- A live conductor at the end of a busway section. It leaves a tight stack in the housing and plugs into a clamped joint. 4,800 a year.
- Datum: the housing's end, 160 mm from the joint's middle.
- The run's live bars are 180 × 6 mm. Design from 240 mm inside the datum to the tip.
- The housing's mouth keeps the bar straight until 2 mm outside the datum.
- The joint's slot lies 23.25 mm further from the stack's middle. Its insulators start 62 mm outside the datum.
- Contact plates there, 184 mm wide, reach 66.5 mm either side of the joint's middle. Spacers fill the middle ±13 mm. The empty slot is 5.6 mm high.
- Clamp force: 67 kN, shared with the opposite bar.
- 2000 A; 41 W at most per bar, its contacts and its share of the contact plates included; connection rise 70 K.
- At the 176 kA peak, bars push apart with 81 N/mm.

The loss limit picks the metal. Over 0.38 m, hot aluminium would lose 2000² × 3.7e-8 × 0.38 / 0.00108 = 52 W, too much before any contact loss. Copper loses about 31 W, so this is drawn copper flat, cut, bent and tinned.

Two 40° bends shift the bar by 23.25 mm. The first starts about 4 mm outside the housing's end, just past its mouth. The second is finished by 40 mm, so the bar is level well before the insulators. 

The tip stands 28 mm from the joint's middle, 15 mm clear of the spacers, and laps the contact plates by 38 mm. No bolt hole interrupts that lap. About 30 mm of it is flat, which gives 67,000 / (2 × 180 × 30) = 6 MPa.

Both faces of the tip are bevelled by 2 mm at 20°. The remaining 2 mm edge finds the 5.6 mm slot and wedges it open to 6 mm.

CAD program (FreeCAD, mm):

```python
"""Outer bar."""

from math import radians, sin, tan

import FreeCAD as App
import Part
from FreeCAD import Vector

CASE_W = 270
STUB = 240  # each section runs on to its next joint and is cut off here
BAR_W = 180
BAR_T = 6
BAR_EDGE = 1
BAR_R = 10
WRAP = 2
MICA = 1
TIP_SHARE, TIP_ANGLE = 1 / 3, 20  # each bevel of a bar's tip takes this share of its thickness
BAR_TIP = -132
BAR_KINK = -8
STACK_Z = 4.5
SLOT_PITCH = 26.5
STACK_PITCH = BAR_T + 2 * WRAP + MICA
LEVELS = (-1.5, -0.5, 0.5, 1.5)  # N, L3, L2, L1
BAR_Z = [STACK_Z + k * STACK_PITCH for k in LEVELS]
SLOT_Z = [STACK_Z + k * SLOT_PITCH for k in LEVELS]
OUTER_CRANK = (BAR_KINK, SLOT_Z[3] - BAR_Z[3], 40)  # first bend, rise, angle


def bent(points, thick, wide, radius, edge):
    """A strip bent along its middle line, which starts along x."""
    path = []
    start = points[0]
    for before, corner, after in zip(points, points[1:], points[2:]):
        u = (before - corner).normalize()
        v = (after - corner).normalize()
        half = u.getAngle(v) / 2
        arc_start = corner + u * (radius / tan(half))
        arc_mid = corner + (u + v).normalize() * (radius / sin(half) - radius)
        arc_end = corner + v * (radius / tan(half))
        path.append(Part.LineSegment(start, arc_start).toShape())
        path.append(Part.Arc(arc_start, arc_mid, arc_end).toShape())
        start = arc_end
    path.append(Part.LineSegment(start, points[-1]).toShape())

    # the offset rounds the section's corners
    y, z = wide / 2 - edge, thick / 2 - edge
    corners = [(-y, -z), (y, -z), (y, z), (-y, z), (-y, -z)]
    core = Part.makePolygon([points[0] + Vector(0, a, b) for a, b in corners])
    section = core.makeOffset2D(edge)
    return Part.Wire(path).makePipeShell([section], True, False)


def crank(kink, rise, angle, tip):
    return [
        Vector(STUB, 0, 0),
        Vector(kink, 0, 0),
        Vector(kink - rise / tan(radians(angle)), 0, rise),
        Vector(tip, 0, rise),
    ]


def lead_in(x, z, depth, angle):
    """The wedge that a bevel takes off the upper edge, at x and z, of an end that faces -x."""
    profile = Part.makePolygon([
        Vector(x, -CASE_W, z - depth),
        Vector(x + 2 * depth / tan(radians(angle)), -CASE_W, z + depth),
        Vector(x, -CASE_W, z + depth),
        Vector(x, -CASE_W, z - depth),
    ])
    return Part.Face(profile).extrude(Vector(0, 2 * CASE_W, 0))


rise = OUTER_CRANK[1]
wedge = lead_in(BAR_TIP, rise + BAR_T / 2, TIP_SHARE * BAR_T, TIP_ANGLE)
wedges = [wedge, wedge.mirror(Vector(0, 0, rise), Vector(0, 0, 1))]
bar = bent(crank(*OUTER_CRANK, BAR_TIP), BAR_T, BAR_W, BAR_R, BAR_EDGE)
for wedge in wedges:
    bar = bar.cut(wedge)

result = bar.removeSplitter()
Part.show(result)
```
